A rigid joint is needed between the shin of a walking machine and its rocker foot. Measured from a cross-axis at the ankle, the shin is a square tube, 28 mm outside and 25 mm inside, that ends 55 mm above; the foot offers an upright ear 13.9 mm thick and 20 mm from front to back, whose top is 26 mm above the axis, and leaves a round space of 13.5 mm radius free on both sides of it. A landing of 1,100 N can act 64 mm ahead of the axis, and the foot must not rock in the joint. Feet and shins should come off with hand tools; the yearly need is eight.

The landing puts 1,100 N × 64 mm = 70 N m into the joint, too much for one clamped bolt to hold by friction. The ear sits in a 14 mm slot, and two 4 mm dowels 26 mm apart take the moment: 70 / 0.026 = 2.7 kN each. With 5 mm of dowel in each cheek, that is about 67 MPa on the 6061-T6. An M6 bolt between them clamps the cheeks.

The lower end is rounded to 12.5 mm radius, 1 mm clear of the foot. Above, the block widens to the shin's 28 mm.

A plug 24.7 mm square and 30 mm long enters the tube, with two M5 threads at its rear. A 15 mm bore from the top saves weight and stops 8.5 mm above the slot. The block is milled from the sides, then stood on each end for plug and slot.

The part in FreeCAD (millimetres):

```python
"""Ankle."""

import math

import FreeCAD as App
import Part
from FreeCAD import Vector

CLEAR = {3: 3.4, 4: 4.5, 5: 5.5, 6: 6.6}
DOWEL = 4
PRESS = 0.02  # the dowels' seats are drawn this much under size; they are reamed to N7, 3.984 to 3.996 mm
SHANK_TUBE, SHANK_CORNER = 28, 4
SHANK_WALL = 1.5
SPIGOT_PLAY, SPIGOT_CORNER, SPIGOT_LENGTH, SPIGOT_LEAD = 0.3, 3, 30, 1
SHANK_SPIGOT = SHANK_TUBE - 2 * SHANK_WALL - SPIGOT_PLAY
SPIGOT_X = -SPIGOT_PLAY / 2
SEAM = 0.5  # the chamfer where a tube meets its block
SPIGOT_BORE, SPIGOT_BORE_X = 15, 2.5  # lightening bore, set forward to leave the screws their thread
SPIGOT_SCREWS = (8, 22)  # from the shoulder, on the rear face
SPIGOT_THREAD = 5
ANKLE_HOLLOW = 50
ANKLE_R, ANKLE_WAIST, ANKLE_TOP, ANKLE_BLEND = 12.5, 11, 55, 10
ANKLE_SLOT = 14
ANKLE_SLOT_TOP = 26.5
EAR_DOWELS = (18, -8)


def rim_edges(part, y):
    """The outline's edges on both side faces, at +-y."""
    return [e for e in part.Edges if abs(abs(e.CenterOfMass.y) - y) < 1e-6]


def edges_at(part, z):
    """The edges whose centres lie at height z."""
    return [e for e in part.Edges if abs(e.CenterOfMass.z - z) < 1e-5]


def spigot(size, shoulder, length, x=0):
    """The plug that enters a leg tube."""
    plug = Part.makeBox(size, size, length, Vector(x - size / 2, -size / 2, shoulder))
    plug = plug.makeFillet(SPIGOT_CORNER, edges_at(plug, shoulder + length / 2))
    return plug.makeChamfer(SPIGOT_LEAD, edges_at(plug, shoulder + length))


def screwed_spigot(part, size, shoulder):
    """Chamfers the seam, and adds a plug that lies on its tube's rear wall."""
    part = part.makeChamfer(SEAM, edges_at(part, shoulder))
    return part.fuse(spigot(size, shoulder, SPIGOT_LENGTH, SPIGOT_X)).removeSplitter()


def spigot_holes(size, shoulder, hollow):
    """The lightening bore, that deep, and the threads for the tube's screws."""
    wall = size / 2 + SPIGOT_BORE_X - SPIGOT_BORE / 2 + 1
    bottom = Vector(SPIGOT_X + SPIGOT_BORE_X, 0, shoulder + SPIGOT_LENGTH - hollow)
    return [Part.makeCylinder(SPIGOT_BORE / 2, hollow, bottom),
            *[Part.makeCylinder(SPIGOT_THREAD / 2, wall, Vector(SPIGOT_X - size / 2, 0, shoulder + s), Vector(1, 0, 0))
              for s in SPIGOT_SCREWS]]


def ear_hole(d, z):
    """A hole across both ears."""
    return Part.makeCylinder(d / 2, SHANK_TUBE, Vector(0, -SHANK_TUBE / 2, z), Vector(0, 1, 0))


ANKLE_HOLES = [
    ear_hole(CLEAR[6], 0),
    *[ear_hole(DOWEL - PRESS, z) for z in EAR_DOWELS],
    *spigot_holes(SHANK_SPIGOT, ANKLE_TOP, ANKLE_HOLLOW),
]


def ankle_outline():
    half = SHANK_TUBE / 2
    y = -half
    # the blend touches the round end and the sloping side
    along = Vector(half - ANKLE_WAIST, 0, ANKLE_TOP).normalize()
    out = Vector(along.z, 0, -along.x)
    reach = ANKLE_WAIST * out.x + ANKLE_BLEND
    centre = out * reach + along * math.sqrt((ANKLE_R + ANKLE_BLEND) ** 2 - reach ** 2)
    low = centre * (ANKLE_R / (ANKLE_R + ANKLE_BLEND))
    high = centre - out * ANKLE_BLEND
    middle = centre + ((low - centre) + (high - centre)).normalize() * ANKLE_BLEND

    def right(p):
        return Vector(p.x, y, p.z)

    def left(p):
        return Vector(-p.x, y, p.z)

    top = Vector(half, 0, ANKLE_TOP)
    edges = [
        Part.LineSegment(left(top), right(top)),
        Part.LineSegment(right(top), right(high)),
        Part.Arc(right(high), right(middle), right(low)),
        Part.Arc(right(low), Vector(0, y, -ANKLE_R), left(low)),
        Part.Arc(left(low), left(middle), left(high)),
        Part.LineSegment(left(high), left(top)),
    ]
    return Part.Face(Part.Wire([e.toShape() for e in edges]))


def make_ankle():
    ankle = ankle_outline().extrude(Vector(0, SHANK_TUBE, 0))
    ankle = ankle.makeFillet(
        SHANK_CORNER, [e for e in rim_edges(ankle, SHANK_TUBE / 2) if e.CenterOfMass.z < ANKLE_TOP - 1])
    slot = Part.makeBox(2 * SHANK_TUBE, ANKLE_SLOT, ANKLE_TOP,
                        Vector(-SHANK_TUBE, -ANKLE_SLOT / 2, ANKLE_SLOT_TOP - ANKLE_TOP))
    ankle = ankle.cut(slot)
    ankle = screwed_spigot(ankle, SHANK_SPIGOT, ANKLE_TOP)
    return ankle.cut(ANKLE_HOLES).removeSplitter()


result = make_ankle()
Part.show(result)
```
